Background: a depth camera looks out through the rear cover of a hotel robot, and guests should not see it.

Requirements, with heights from the floor and widths from the centreline:
- Hide an opening of 64 x 19 mm, centred 928.5 high, yet pass the camera's 850 to 940 nm light.
- Look like a deliberate dark frame: a band across the top with a slim, tapering line down each side to below 400 high.
- Stay on the cover's flat, which reaches 135 mm to each side. Its top edge is at 943, with 18 mm corners 130 mm out.
- The cover will have a pocket 0.8 mm deep cut to your outline. Stand no more than 1.5 mm proud of its face.
- No load beyond wiping and an occasional knock.
- 4,000 pieces a year.

The optical need picks the material: smoked acrylic of an infrared-passing grade, which looks dark but lets about 90% through at 850 to 940 nm. Everything lies on a flat face, so a laser-cut blank from 2 mm sheet does the job without a mould. In the 0.8 mm pocket it stands 1.2 mm proud.

The outline is one arch, 256 mm wide and from 350 to 941 high. Its top band is 23 mm high and covers the opening with 1 mm below and 3 mm above. The legs taper from the band to 4 mm at their tips. The outer corners have 18 mm radii to follow the cover's edge, and the inner ones 12 mm, which spares the acrylic a sharp notch where leg meets band. Double-sided tape on the legs and beside the opening holds it, leaving the camera's view free.

CAD program (CadQuery, mm):

```python
"""Camera trim. The depth camera's window: smoked acrylic of an infrared-passing grade, 90% at 850 to 940 nm."""

import cadquery as cq

LENGTH = 490
END = LENGTH / 2
TRIM_X, TRIM_Z, TRIM_T, TRIM_SINK = (105, 128), (350, 918, 941), 2, 0.8


def corners(x, z):
    """The edges through the sheet at (x, z) and its mirror image."""
    return cq.selectors.BoxSelector((-x - 1, END, z - 1), (x + 1, END + 1, z + 1))


(inner, outer), (tip, under, top) = TRIM_X, TRIM_Z
leg = [(inner, under), (inner, tip), (inner + 4, tip), (outer, top)]

trim = (
    cq.Workplane("XZ", origin=(0, END - TRIM_SINK, 0))
    .polyline(leg + [(-x, z) for x, z in reversed(leg)])
    .close()
    .extrude(-TRIM_T)
)
trim = trim.edges(corners(inner, under)).fillet(12)
trim = trim.edges(corners(outer, top)).fillet(18)

result = trim
```
